Inside a belt idler, two bearings of 30 mm bore sit 22 mm apart, and this piece keeps their inner rings at that distance while a screw clamps the stack with about 15 kN. The inner rings are 40 mm in outside diameter, the idler turns around them with a 56 mm bore between the bearings, and a fixed axle of 29.96 mm passes through. The axle goes in last, from one end, with a 2 mm chamfer on its tip, so the piece must wait near the centre once the bearings have closed it in; 500 a year are needed.

Once both bearings are pressed in, nobody can reach this sleeve to centre it. A collar in its middle, 55 mm across and 6 wide, does that: it has 0.5 mm a side in the idler's bore, so the sleeve can sag no further than the axle's 2 mm chamfer can pick up. With the axle in, the collar stands clear and the idler turns freely round it.

The body is 38 mm outside, smaller than the 40 mm inner rings, so it keeps off the seals. The bore is 30.1 mm and the length 22 mm. Inside the 0.5 mm chamfers each end face has about 316 mm², so the clamping pressure is 15,000 / 316 = 47 MPa. Free-cutting steel carries that easily; the sleeve is turned from tube and zinc plated.

The part in build123d (millimetres):

```python
"""Idler sleeve. Spaces the inner rings; its collar keeps it in the middle of the idler until the axle is in."""

from build123d import *

LEAD_IN = 0.5
IDLER_W = 54
IDLER_BORE = 56
IDLER_BEARING = (30, 62, 16, 40, 52)  # 6206
SLEEVE_D = 38
SLEEVE_COLLAR = (IDLER_BORE - 1, 6)
SLIP = 0.1
SLEEVE_L = IDLER_W - 2 * IDLER_BEARING[2]


def turned(side):
    """A body of revolution about Z from its half section (r, z)."""
    with BuildPart(mode=Mode.PRIVATE) as body:
        with BuildSketch(Plane.XZ):
            Polygon(*side, align=None)
        revolve(axis=Axis.Z)
    return body.part


def ring_side(bore, outside, length, edge=LEAD_IN):
    a, b = bore / 2, outside / 2
    return [(a + edge, 0), (b - edge, 0), (b, edge), (b, length - edge), (b - edge, length), (a + edge, length), (a, length - edge), (a, edge)]


with BuildPart() as sleeve:
    add(turned(ring_side(IDLER_BEARING[0] + SLIP, SLEEVE_D, SLEEVE_L)))
    with Locations((0, 0, SLEEVE_L / 2)):
        Cylinder(SLEEVE_COLLAR[0] / 2, SLEEVE_COLLAR[1])
        Hole((IDLER_BEARING[0] + SLIP) / 2)

result = sleeve.part
```
